- First gear of a gearbox, carried on the overhung end of the motor shaft.
- Mating wheel: 41 teeth, module 1.5, 30° left-hand helix, no profile shift, 20 mm wide, at 56.29 mm centres.
- Shaft end: 1 : 10 taper, 20 mm in diameter at the pinion's outer face and growing toward the motor. A 5 × 5 × 16 mm key lies in it.
- An M8 screw with a 23 mm washer pulls the pinion on. The shaft ends 1 mm inside the outer face.
- 44 N m at peak, both ways; 3,480 rpm; splash oil.
- It must come off for motor service.
- No flank grinding in our shop.
- 1,500 a year.

The centres ask for 65 teeth in the pair, so the pinion has 24, right-hand. At 44 N m they carry 44 / 0.0208 = 2.1 kN. It is hobbed from 16MnCr5, case-hardened and tumbled, and only the taper is ground.

A taper centres without play and lets go again for service. Its price is an uncertain place along the shaft: 0.01 mm on the diameter moves the pinion by 0.1 mm. I make it 22 mm wide against the wheel's 20 mm, so the whole mating face stays covered. The shaft ends short of the outer face, so the washer always pulls on the pinion.

The keyway is broached parallel to the axis. Between it and the tooth roots 6 mm of steel is left, which is why a separate hub is not needed.

CAD program (build123d, mm):

```python
"""Input pinion."""

import math
from build123d import *

SIDES = (1, -1)
PRESSURE_ANGLE = 20
TOOTH_PLAY = 0.08  # off each helical tooth
FIRST_MODULE = 1.5
FIRST_HELIX = 30
INPUT_TEETH = 24


def pitch_d(module, teeth, helix):
    return module * teeth / math.cos(math.radians(helix))


def twist(module, teeth, helix):
    """Degrees that a helical tooth turns in one millimetre."""
    return math.degrees(2 * math.tan(math.radians(helix)) / pitch_d(module, teeth, helix))


def polar(radius, angle):
    return radius * math.cos(math.radians(angle)), radius * math.sin(math.radians(angle))


INPUT_KEY = (5, 5, 16, 3, 2.3)
INPUT_Z, INPUT_W, TAPER_D, TAPER = -67, 22, 20, 0.1  # taper 1 : 10
INPUT_KEY_D = TAPER_D + TAPER * INPUT_W / 2


def half_section(outside, inside=None, grooves=()):
    """What a round piece is revolved from: its outside and inside as (diameter, z), less outside grooves (diameter, from, to)."""
    inside = inside or [(0, outside[0][1]), (0, outside[-1][1])]
    with BuildSketch(Plane.XZ, mode=Mode.PRIVATE) as section:
        with BuildLine():
            Polyline(*[(d / 2, z) for d, z in outside + inside[::-1]], close=True)
        make_face()
        for d, z0, z1 in grooves:
            with Locations((d / 2, z0)):
                Rectangle(d, z1 - z0, align=(Align.MIN, Align.MIN), mode=Mode.SUBTRACT)
    return section.sketch


def keyway(width, reach, z):
    """A hub's keyway, toward +x."""
    with BuildSketch(Plane.XY.offset(z), mode=Mode.PRIVATE) as way:
        Rectangle(reach, width, align=(Align.MIN, Align.CENTER))
    return way.sketch


def helical_teeth(module, teeth, helix, shift, z, width):
    """An involute gear body from z up; there a tooth stands on +x."""
    radius = pitch_d(module, teeth, helix) / 2
    pressure = math.atan(math.tan(math.radians(PRESSURE_ANGLE)) / math.cos(math.radians(helix)))
    base, root, tip = radius * math.cos(pressure), radius - module * (1.25 - shift), radius + module * (1 + shift)
    at_base = (math.pi / 2 + 2 * shift * math.tan(math.radians(PRESSURE_ANGLE))) / teeth - TOOTH_PLAY / radius / 2 + math.tan(pressure) - pressure
    start = max(base, root)
    radii = [start + (tip - start) * (k / 5) ** 1.5 for k in range(6)]
    flank = [(r, math.degrees(at_base - math.tan(math.acos(base / r)) + math.acos(base / r))) for r in radii]
    step, foot = 360 / teeth, flank[0][1]
    with BuildLine(mode=Mode.PRIVATE) as tooth:
        for side in SIDES:
            Spline(*[polar(r, side * half) for r, half in flank])
            if root < base:
                Line(polar(root, side * foot), polar(base, side * foot))
        ThreePointArc(*[polar(tip, k * flank[-1][1]) for k in (-1, 0, 1)])
        ThreePointArc(*[polar(root, angle) for angle in (foot, step / 2, step - foot)])
    outline = Face(Wire([edge.moved(Location((0, 0, z), (0, 0, k * step))) for k in range(teeth) for edge in tooth.edges()]))
    return Solid.extrude_linear_with_rotation(outline, (0, 0, z), (0, 0, width), width * twist(module, teeth, helix))


def taper_d(z):
    return TAPER_D + TAPER * (z - INPUT_Z)


INPUT_INSIDE = [(TAPER_D, 0), (taper_d(INPUT_Z + INPUT_W - 0.5), INPUT_W - 0.5), (taper_d(INPUT_Z + INPUT_W) + 1, INPUT_W)]

with BuildPart() as pinion:
    add(helical_teeth(FIRST_MODULE, INPUT_TEETH, FIRST_HELIX, 0, 0, INPUT_W))
    revolve(half_section(INPUT_INSIDE), Axis.Z, mode=Mode.SUBTRACT)
    extrude(keyway(INPUT_KEY[0], INPUT_KEY_D / 2 + INPUT_KEY[4], 0), INPUT_W, mode=Mode.SUBTRACT)

result = pinion.part
```
